The lower end of a robot's balancer swings on a plain Ø30 pin in an iron bracket. The pin must neither creep out nor turn in the bracket, which would wear its holes.

- The pin's end is flush with the bracket's side and has an M10 thread in its centre.
- The bracket has another M10 thread, 38 mm below the pin's centre.
- The bracket's foot sticks out 52 mm below the pin's centre.
- The balancer pulls with 11 kN across the pin. Friction in its bush, at 0.1, turns the pin with 17 N m.
- A mechanic must be able to remove it with one key.
- 400 a year.

Pin and bracket end in one plane, so a flat plate across both does the whole job. One screw goes into the pin and one into the bracket, both M10, so one key fits.

The plate holds the pin endwise and passes its 17 N m to the bracket. At the pin only friction round the central screw holds, at a radius of about 10 mm: 17 / 0.01 = 1.7 kN, where a tightened M10 gives about 4 kN. At the bracket's screw, 38 mm away, 450 N is left.

It is laser cut from 6 mm S235. The top is round, with a radius of 22 mm, and covers the pin's hole all round. The foot is 48 mm wide and ends 51 mm below the pin's centre, just above the bracket's foot. Both holes are Ø11, which takes up small errors in the threads' places. It needs only paint after cutting.

The part in CadQuery (millimetres):

```python
"""Keeper."""

import math
import cadquery as cq


def polar(length, angle):
    return (length * math.cos(math.radians(angle)), length * math.sin(math.radians(angle)))


KEEPER_DROP = 38
EYE_R = 22
FOOT = (24, -51)  # the lower right corner, before rounding
FOOT_R = 5
THICKNESS = 6

# where the side from the foot touches the round eye
x, y = polar(EYE_R, math.degrees(math.atan2(FOOT[1], FOOT[0]) + math.acos(EYE_R / math.hypot(*FOOT))))

result = (
    cq.Workplane("XY")
    .moveTo(-FOOT[0], FOOT[1])
    .lineTo(*FOOT)
    .lineTo(x, y)
    .threePointArc((0, EYE_R), (-x, y))
    .close()
    .extrude(THICKNESS)
    .edges("|Z")
    .edges("<Y")
    .fillet(FOOT_R)
    .faces(">Z")
    .workplane(origin=(0, 0, THICKNESS))
    .pushPoints([(0, 0), (0, -KEEPER_DROP)])
    .hole(11)
)
```
